- Bottom, rear and front of a tracked robot's watertight hull. Datum: X forward, Y from the middle, Z from the ground.
- Side plates: inner faces at Y ±214.2.
- A rim frame lies on top at Z 366, 25 mm wide, its outside at X -487 and 439.
- M6 threads in the top face: X -443 and 395 at Y ±131; X 395 at Y ±18.
- Battery and tray: X 124 to 350, needing 232 mm below Z 366.
- Through the rear (Y, Z): 22 mm panel units at (0, 322), (0, 262), (-70, 190); an 18 mm drain spigot at (70, 156); an upright towing plate, 9.5 x 56 mm, at (0, 190), pulled with 900 N.
- Underside at least 120 mm up; the front must ride up on debris.
- Wet, gritty, hosed down. 60 a year.

Water is the main enemy, so rear plate, floor and front plate are one laser-cut S235 blank with five bends. That leaves no seam across the bottom edges; the joints to the side plates still need sealing welds.

The sheet is 3.04 mm thick. With 232 mm kept for the battery, the underside comes to 131 mm. The floor runs forward to X 357, so that the tray stands on flat metal, clear of the bend. From there the front plate rises at 45 degrees to X 434, Z 208, and stands upright from there to the ledge. One flat plate from floor to ledge would save a bend, but would lean only 18 degrees from upright, too steep to ride up on debris: it slides only where friction stays below tan 18° = 0.33, and steel on brick or concrete has about 0.4 to 0.6. At 45 degrees the plate slides at any friction below 1. Debris that meets the hull above Z 208 will still stop it.

The side plates must match. Their designer is asked for a front edge along the sheet's outside, through (X, Z) (357, 131), (434, 208) and (434, 366), with the corners rounded to 7 mm.

Both top edges fold inward as 52 mm ledges. They carry the rim and reach 13 mm past the screw row. Their 8.7 mm holes take M6 clinch nuts, because the sheet is too thin for a good thread.

The rear holes are 22.3 mm for the panel units and 18.2 mm for the drain. The slot has 0.4 mm round the towing plate, which is then welded in.

CAD program (FreeCAD, mm):

```python
"""Tub floor. Rear plate, floor and raked front plate, folded from one blank."""

import FreeCAD as App
import Part
from FreeCAD import Vector
from math import acos, sin, tan

T_SHEET = 3.04
T_PLATE = 4.76
T_THICK = 9.53
R_SHEET = 4
CLINCH = {4: (5.4, 7.9, 2), 5: (6.4, 8.7, 2), 6: (8.7, 11, 4)}  # shank, body, height
NOSE_X, TAIL_X, HULL_Y = 439, -487, 224  # over the outside of the rim
RIM_OVER = 5
FLOOR_Z, TUB_TOP, CHIN_X = 131, 366, 357
TUB_Y, TUB_FRONT, TUB_REAR = HULL_Y - RIM_OVER, NOSE_X - RIM_OVER, TAIL_X + RIM_OVER
KNEE_Z = FLOOR_Z + TUB_FRONT - CHIN_X  # the front plate rises at 45 degrees to here, to ride up on debris, then stands upright
BAY_Y = TUB_Y - T_PLATE
LEDGE, LEDGE_SCREW = 52, 39  # flanges under the rim at both ends
BULKHEAD_X = 120
BULKHEAD_SCREW = 20
DRAIN_Y = 70
DRAIN_Z = 156
ANCHOR_Z = 190
ANCHOR_R = 28
TUB_HOLES = {"Brake release": (0, 322), "Isolator": (0, 262), "Charge socket": (-70, 190)}  # in the rear plate, as (y, z)
PANEL_THREAD = 22  # IEC 60947-5-1 panel hole, 22.3
RAIL_SCREW_Y = 131
RAIL_SCREW_X = (TUB_REAR + LEDGE_SCREW, BULKHEAD_X - BULKHEAD_SCREW, TUB_FRONT - LEDGE_SCREW)
STRAP_SCREW_Y = 18
STANDOFF_SPIGOT = 18


def outline(points):
    """A face through corners (x, y, radius)."""
    ends = []
    for before, here, after in zip([points[-1], *points], points, [*points[1:], points[0]]):
        corner, size = Vector(here[0], here[1], 0), here[2]
        if size == 0:
            ends.append((corner, None, corner))
            continue
        back = (Vector(before[0], before[1], 0) - corner).normalize()
        on = (Vector(after[0], after[1], 0) - corner).normalize()
        half = acos(max(-1, min(1, back.dot(on)))) / 2
        reach = size / tan(half)
        crown = corner + (back + on).normalize() * (size / sin(half) - size)
        ends.append((corner + back * reach, crown, corner + on * reach))
    edges = []
    for (start, crown, end), (following, _, _) in zip(ends, [*ends[1:], ends[0]]):
        if crown is not None:
            edges.append(Part.Arc(start, crown, end).toShape())
        if (following - end).Length > 1e-6:
            edges.append(Part.LineSegment(end, following).toShape())
    return Part.Face(Part.Wire(edges))


def strip(path, t, r):
    """The section of a folded sheet: path is one skin, the metal lies to its left."""
    ways = [(Vector(*b, 0) - Vector(*a, 0)).normalize() for a, b in zip(path, path[1:])]
    skin, other = [], []
    for point, a, b in zip(path, [ways[0], *ways], [*ways, ways[-1]]):
        across = Vector(-a.y - b.y, a.x + b.x, 0) * (t / (1 + a.dot(b)))
        turn = a.cross(b).z
        radii = (0, 0) if abs(turn) < 1e-9 else (r + t, r) if turn > 0 else (r, r + t)
        skin.append((*point, radii[0]))
        other.append((point[0] + across.x, point[1] + across.y, radii[1]))
    return outline(skin + other[::-1])


TUB_PATH = [(TUB_REAR, TUB_TOP), (TUB_REAR, FLOOR_Z), (CHIN_X, FLOOR_Z), (TUB_FRONT, KNEE_Z), (TUB_FRONT, TUB_TOP)]
LEDGE_NUTS = [(x, side * y) for x, y in ((RAIL_SCREW_X[0], RAIL_SCREW_Y), (RAIL_SCREW_X[2], RAIL_SCREW_Y), (RAIL_SCREW_X[2], STRAP_SCREW_Y))
              for side in (-1, 1)]

path = [(TUB_REAR + LEDGE, TUB_TOP), *TUB_PATH, (TUB_FRONT - LEDGE, TUB_TOP)]
section = strip(path, T_SHEET, R_SHEET)
section.rotate(Vector(0, 0, 0), Vector(1, 0, 0), 90)
section.translate(Vector(0, BAY_Y, 0))
part = section.extrude(Vector(0, -2 * BAY_Y, 0))

holes = [Part.makeCylinder(CLINCH[6][0] / 2, T_SHEET + 2, Vector(x, y, TUB_TOP - T_SHEET - 1))
         for x, y in LEDGE_NUTS]

along = Vector(1, 0, 0)
holes.append(Part.makeCylinder(STANDOFF_SPIGOT / 2 + 0.1, T_SHEET + 2, Vector(TUB_REAR - 1, DRAIN_Y, DRAIN_Z), along))
for y, z in TUB_HOLES.values():
    holes.append(Part.makeCylinder((PANEL_THREAD + 0.3) / 2, T_SHEET + 2, Vector(TUB_REAR - 1, y, z), along))

width, height = T_THICK + 0.8, 2 * ANCHOR_R + 0.8
slot = Part.makeBox(T_SHEET + 2, width, height, Vector(TUB_REAR - 1, -width / 2, ANCHOR_Z - height / 2))
holes.append(slot.makeFillet(1, [e for e in slot.Edges if e.BoundBox.XLength > 1]))

result = part.cut(holes)
Part.show(result)
```
